- Closes a simulator cab above its windows, and hides the projection screen's top edge from the driver. It covers one side of the cab, from the middle of the front to the rear.
- Datum: the cab's vertical axis and the hall floor.
- Cab's top hoop: steel, outer radius 1,175 round the front, then straight back for 290; from 3,300 to 3,370 high. It carries this part.
- Driver's eye: 200 ahead of the axis, 2,670 high.
- Screen: radius 2,240, top edge at 3,090.
- Glass: 6 thick, on an elastic bead 20 wide and 4 thick, which is bonded to the outside of this part's lower edge. The glass overlaps that edge by 30. Its share of load is about 160 N.
- Eight a year.

The line of sight sets the lower edge. With the edge at 2,850, the driver looking ahead sees the screen up to 2,670 + 180 × 2,040 / 977 = 3,046. That hides the top 44 mm. Up to the hoop's top at 3,370, the sheet is 520 high.

I use 2 mm mild steel, which welds to the steel hoop. Its curve stiffens the 450 mm that hang free below the hoop and carry the glass bead.

The blank is a plain rectangle about 2,140 long, laser-cut and rolled to an inside radius of 1,175.1, with 290 left straight. In one piece round the cab it would be 4.3 m, longer than a 3 m sheet. The half has no holes and is the same above and below its middle, so turned over it fits the other side. Both stop just short of the front's middle, which leaves a gap of 0.8 mm.

The model, in build123d:

```python
"""Cab brow, drawn for the right side: z runs up the cab's axis, and y points ahead.
z = 0 is the sheet's middle, 3110 above the hall floor."""

from build123d import *

SEAM = 0.02
WELD_GAP = 0.1
CAB_R = 1150
CAB_REAR = 290
CAB_TOP = 3370
HOOP = (50, 70, 3)
CAB_SKIN_T = 2
BROW_Z = 2850


def outline(corners):
    return Face(Wire.make_polygon([(*p, 0) for p in corners]))


def ring(bore, d, low, high):
    return [(bore / 2, low), (d / 2, low), (d / 2, high), (bore / 2, high)]


def width(span):
    return span[1] - span[0]


CAB_OUT = CAB_R + HOOP[0] / 2
BROW = (BROW_Z, CAB_TOP)
CAB_SKIN_R = CAB_OUT + WELD_GAP
CAB_SKIN_ARC = 90 - SEAM
r = CAB_SKIN_R
t = CAB_SKIN_T
high = width(BROW)
arc = CAB_SKIN_ARC
rear = CAB_REAR

with BuildPart() as side:
    section = Plane.XZ * outline(ring(2 * r, 2 * (r + t), -high / 2, high / 2))
    revolve(section, Axis.Z, arc)
    if rear:
        extrude(section, rear, dir=(0, -1, 0))

result = side.part
```
